- The short grip opposite a pressure cooker's long handle: the second hand lifts here, bare, beside hot steel.
- It goes on a steel bar fixed to the pot. Distances are from the pot's axis, heights from the hob.
  - Bar: 66 mm wide, from 133 to 141.5 mm out, top at 158, underside at 155.5.
  - Tongue in its middle: same heights, 15 mm wide, reaching 153 mm out, with a 4.5 mm hole at 147.
  - Two legs, 12 mm wide, slope down to the pot from the ends of the bar's inner edge, at 58° to the horizontal.
- A badge, 22.5 × 19 mm, centred 146.5 mm out, covers the tongue. It rests on the grip at height 161 and holds the nut for an M4 × 10 screw from below, with an 8 mm head and a wave washer.
- Load: 45 N upward.
- Steam, splashes, washing up. 200,000 a year.

Phenolic insulates the hand and keeps its shape near the hob. It is pressed in a mould that parts along the underside, so every hollow opens up or down.

The lifting load should not hang on the screw. A lip 4.5 mm thick therefore runs under the bar, and the hand's 45 N presses it up against the steel. The lip's end slopes back to clear the legs.

The bar's seat is 66.6 mm wide and the tongue's slot 15.7 mm, so the grip is keyed against turning and one screw is enough. Its head sits in a 9.8 mm recess, under 3 mm of phenolic.

A plain recess would be too shallow on the pot's side. The underside slopes up there and would leave it 1.5 mm deep, while the washer and head take 3.6 mm and reach down to height 148.9. The head would so stand up to 1 mm proud just where bare fingertips pull, and it is warmed by the tongue. The recess therefore has a collar, 14 mm across and down to height 146, with a rounded rim: the head lies at least 2.9 mm deep all round.

The grip is about 77 mm wide, for four fingers, and its front bulges in the middle around the tongue. Two pockets from below leave 4 mm under the top face, which avoids a thick lump that would cure slowly.

The part in FreeCAD (millimetres):

```python
"""Helper grip."""

import math
import FreeCAD as App
import Part
from FreeCAD import Vector

HELPER_T = 2.5
HELPER_W = 66
HELPER_Z = 158
BAR_Y = (-133, -141.5)
TONGUE_W, TONGUE_Y, HELPER_SCREW_Y, HELPER_SCREW_Z = 15, -153, -147, 152.5
GRIP_W, GRIP_BUMP_W, GRIP_Y, GRIP_Z = 76, 33, (-129.5, -160.3, -163.5), (144, 161)  # tip of the lip, front, bump; underside, top
GRIP_ROWS = [(-155.7, 38, 37.3, 1.2), (-151.5, 38.3, 36, 1.5), (-147.5, 40, 33.6, 1.8), (-143.5, 44.5, 31, 1.8)]  # y, half widths below and on top, edge radius: the ends slope in toward the bar
LIP_Z, LIP_CHEEK, LIP_CHISEL = 151, 157.2, 4.6  # underside, height beside the bar, and how far its end slopes back under the legs
COLLAR_D, COLLAR_Z = 14, 146  # round the screw's recess, to keep fingertips off the warm head


def outline(*corners):
    """A closed wire in the XY plane through corners (u, v) or (u, v, radius)."""
    points = [Vector(c[0], c[1], 0) for c in corners]
    bends = []  # start, middle and end of the arc at each corner
    for i, corner in enumerate(corners):
        point = points[i]
        if len(corner) < 3:
            bends.append((point, None, point))
            continue
        radius = corner[2]
        back = (points[i - 1] - point).normalize()
        ahead = (points[(i + 1) % len(points)] - point).normalize()
        half_angle = back.getAngle(ahead) / 2
        reach = radius / math.tan(half_angle)
        middle = point + (back + ahead).normalize() * (radius / math.sin(half_angle) - radius)
        bends.append((point + back * reach, middle, point + ahead * reach))
    edges = []
    for i, (start, middle, end) in enumerate(bends):
        edges.append(Part.LineSegment(bends[i - 1][2], start).toShape())
        if middle is not None:
            edges.append(Part.Arc(start, middle, end).toShape())
    return Part.Wire(edges)


def mirrored(*half):
    """The corners of a symmetric outline, from its right half."""
    return [*half, *[(-c[0], *c[1:]) for c in reversed(half) if c[0]]]


def inset(corners, distance):
    """The corners of a counterclockwise outline, moved inward by distance."""
    moved = []
    for i, (u, v, *radius) in enumerate(corners):
        last, following = corners[i - 1], corners[(i + 1) % len(corners)]
        a = Vector(u - last[0], v - last[1], 0).normalize()
        b = Vector(following[0] - u, following[1] - v, 0).normalize()
        shift = distance / (1 + a.dot(b))
        turn = 1 if a.cross(b).z > 0 else -1
        moved.append((u - (a.y + b.y) * shift, v + (a.x + b.x) * shift, *[r - turn * distance for r in radius]))
    return moved


def across(*corners):
    """A profile of corners (y, z) or (y, z, radius), extruded over more than the width of the grip."""
    profile = outline(*corners).rotated(Vector(0, 0, 0), Vector(1, 1, 1), 120)
    return Part.Face(profile.translated(Vector(-GRIP_W, 0, 0))).extrude(Vector(2 * GRIP_W, 0, 0))


def pocket(center, width, length, radius, height, taper):
    """A rounded rectangle that widens by the taper angle on its way up or down."""
    spread = abs(height) * math.tan(math.radians(taper))
    wires = []
    for grow, z in ((0, 0), (spread, height)):
        u, v = width / 2 + grow, length / 2 + grow
        corners = [(-u, -v), (u, -v), (u, v), (-u, v)]
        if radius:
            corners = [(*c, radius + grow) for c in corners]
        wires.append(outline(*corners).translated(Vector(*center) + Vector(0, 0, z)))
    return Part.makeLoft(wires, True)


def under_helper_grip():
    """All that lies under the helper grip, whose underside is flat and then rises to the lip."""
    below = across((-200, GRIP_Z[0]), (-153, GRIP_Z[0], 6), (-143, LIP_Z, 3), (-100, LIP_Z), (-100, 100), (-200, 100))
    collar = Part.makeCone(COLLAR_D / 2, COLLAR_D / 2 + 0.2, HELPER_SCREW_Z - COLLAR_Z, Vector(0, HELPER_SCREW_Y, COLLAR_Z))  # tapered to leave the mould
    rim = [e for e in collar.Edges if e.BoundBox.ZMax < COLLAR_Z + 0.1]
    below = below.cut(collar.makeFillet(1, rim))
    for x in (20, -20):  # cored
        below = below.fuse(pocket((x, -152, GRIP_Z[1] - 4), 20, 8, 2, -16, 1.5))
    screw_head = Part.makeCone(
        9.8 / 2 + 16 * math.tan(math.radians(1.5)), 9.8 / 2, 16, Vector(0, HELPER_SCREW_Y, HELPER_SCREW_Z - 16)
    )
    return below.fuse(screw_head).fuse(pocket((0, -157.5, HELPER_SCREW_Z), 13, 4.5, 2, -16, 1.5))


def handle_nose(row, foot, top, *plan):
    """The rounded front of a handle, from the right half of its plan; it runs on into the section of this row."""
    y, near, far, radius = row
    behind = Part.makeBox(4 * near, 20, 4 * (top - foot), Vector(-2 * near, y, foot - 2 * (top - foot)))
    corners = mirrored(*plan, (near, y + 10))
    lower = outline(*corners).translated(Vector(0, 0, foot))
    upper = outline(*inset(corners, near - far)).translated(Vector(0, 0, top))
    nose = Part.makeLoft([lower, upper], True)
    rim = [e for e in nose.Edges if e.BoundBox.ZMin > top - 0.1]
    return nose.makeFillet(radius, rim).cut(behind)


tip, front, bump = GRIP_Y
lip_z, foot, top = HELPER_Z - HELPER_T, GRIP_Z[0] - 1, GRIP_Z[1]

nose = handle_nose(GRIP_ROWS[0], foot, top, (GRIP_BUMP_W / 2 - 1.5, bump, 3), (GRIP_BUMP_W / 2 + 1, front, 2), (GRIP_W / 2, front, 4.5))

sections = [
    outline(*mirrored((near, foot), (far, top, radius)))
    .rotated(Vector(0, 0, 0), Vector(1, 0, 0), 90)
    .translated(Vector(0, y, 0))
    for y, near, far, radius in GRIP_ROWS
]
body = Part.makeLoft(sections, True, False, False, 8)

y = GRIP_ROWS[-1][0]
lip = Part.Face(sections[-1]).extrude(Vector(0, tip - y, 0))

# land along its edges
land_w, land_h = GRIP_W / 2 + 0.4, top - foot + 1
land = outline(*mirrored((land_w, foot), (land_w - land_h * math.tan(math.radians(1)), foot + land_h)))
land = Part.Face(land.rotated(Vector(0, 0, 0), Vector(1, 0, 0), 90)).extrude(Vector(0, 2 * bump, 0))

# step down to the lip, and its chisel end
step = across(
    (tip + 1, LIP_Z - 1),
    (tip - 0.2, LIP_Z - 1),
    (tip - 0.3, LIP_Z + 0.6),
    (tip - LIP_CHISEL, LIP_CHEEK),
    (BAR_Y[1] - 0.3, LIP_CHEEK, 0.8),
    (y - 0.4, top + 1),
    (tip + 1, top + 1),
)

# seat of the bar
bar_seat = pocket((0, BAR_Y[1] - 0.3 + 20 / 2, lip_z), HELPER_W + 0.6, 20, 0, 6, 2)

# seat of the tongue
tongue_seat = pocket((0, TONGUE_Y - 0.35 + 20 / 2, lip_z), TONGUE_W + 0.7, 20, 2, 6, 1)

screw_hole = Part.makeCylinder(4.5 / 2, top - foot + 1, Vector(0, HELPER_SCREW_Y, foot))

result = (
    nose.fuse(body)
    .fuse(lip)
    .common(land)
    .cut(step)
    .cut(bar_seat)
    .cut(tongue_seat)
    .cut(under_helper_grip())
    .cut(screw_hole)
    .removeSplitter()
)
Part.show(result)
```
